Between a robot's elbow housing and its rear cover, a flat seal has to keep out hose water (IP65). Measured from the centre of the joint:

- Both faces share one outline, a rounded rectangle 96 mm wide and 133 mm high.
- The cover's rim is about 2.6 mm wide. The housing's land is at least 3 mm wide.
- Four M4 screws pass through, 36 mm to each side and 51 mm above and below the centre.
- The faces close to a gap of 0.8 mm.
- Grease may reach it from inside. The room is at 2 to 35 °C.
- It must come out whole when the cover is opened for service.
- 1,200 a year are needed, plus spares.

Nitrile stands both grease and water. A 1 mm sheet closed to 0.8 mm is squeezed by 20 %, enough to follow a painted rim without being pushed out of the joint.

The band is 4 mm wide. That covers the cover's 2.6 mm rim with some room for misplacement, and the housing's land backs the whole rim even where it is narrowest.

A 4 mm band can't hold a screw hole, so the inside edge swells into a 9.5 mm wide ear at each screw. The 4.5 mm holes keep 2.5 mm of rubber around them. They also hang the gasket on its screws while the cover goes on.

The shape is flat and has one thickness, so a steel-rule die cuts outline, opening and holes in one stroke. A moulded seal would need a mould and a groove for no gain here.

The part in CadQuery (millimetres):

```python
"""Elbow gasket. x runs across the joint and y up; the centre of the joint lies at x = 0, y = 24.5."""

import math
import cadquery as cq

DRAFT = 1.2
GASKET = 1
CLEAR = {2.5: 2.9, 3: 3.4, 4: 4.5, 5: 5.5, 6: 6.6, 8: 9, 10: 12}


def polar(r, angle, centre=(0, 0)):
    return centre[0] + r * math.cos(math.radians(angle)), centre[1] + r * math.sin(math.radians(angle))


def grid(w, h, centre=(0, 0)):
    return [(centre[0] + i * w / 2, centre[1] + j * h / 2) for i, j in ((1, -1), (1, 1), (-1, 1), (-1, -1))]


def oval(z0, z1, half, n):
    """An outline z0 to z1 high and 2 x half wide, with draft from the middle. n: 2 an ellipse, 5 nearly square."""
    z, high, lean = (z0 + z1) / 2, (z1 - z0) / 2, half * math.tan(math.radians(DRAFT))
    fine = []
    for k in range(401):
        t = k * math.pi / 400
        r = abs(math.sin(t)) ** (2 / n) if 0 < k < 400 else 0
        fine.append((half * r, z + (high - lean * r) * math.copysign(abs(math.cos(t)) ** (2 / n), math.cos(t))))
    run = [0]
    for a, b in zip(fine, fine[1:]):
        run.append(run[-1] + math.dist(a, b))

    # thirteen points, evenly spaced along the right half
    points, i = [fine[0]], 0
    for k in range(1, 12):
        s = run[-1] * k / 12
        while run[i + 1] <= s:
            i += 1
        f = (s - run[i]) / (run[i + 1] - run[i])
        (x0, y0), (x1, y1) = fine[i], fine[i + 1]
        points.append((x0 + (x1 - x0) * f, y0 + (y1 - y0) * f))
    points.append(fine[-1])

    speed = run[-1] / 12 / math.hypot(half, lean)
    u, v = half * speed, lean * speed
    knots = list(range(13))
    return (
        cq.Workplane("XY")
        .spline(points, tangents=[(u, -v), (-u, -v)], parameters=knots, scale=False)
        .spline([(-x, y) for x, y in reversed(points)], tangents=[(-u, v), (u, v)], parameters=knots, scale=False)
        .close()
    )


ELBOW_JOINT = (-42, 91, 48, 4.5)  # z0, z1, half width and fullness where the cover meets the housing
ELBOW_SCREWS = [(y, z, out) for (y, z), out in zip(grid(72, 102, (0, 24.5)), (315, 45, 135, 225))]


def gasket(outer, inner, screws, screw):
    sheet = outer.extrude(GASKET)
    opening = inner.extrude(GASKET)
    d = CLEAR[screw] + 5
    for u, v, out in screws:
        lug = cq.Workplane("XY").pushPoints([polar(4, out, (u, v))]).slot2D(8 + d, d, out).extrude(GASKET)
        opening = opening.cut(lug)
    holes = cq.Workplane("XY").pushPoints([p[:2] for p in screws]).circle(CLEAR[screw] / 2).extrude(GASKET)
    return sheet.cut(opening).cut(holes)


def make_elbow_gasket():
    z0, z1, half, n = ELBOW_JOINT
    outer, inner = (oval(z0 + by, z1 - by, half - by, n) for by in (0, 4))
    return gasket(outer, inner, ELBOW_SCREWS, 4)


result = make_elbow_gasket()
```
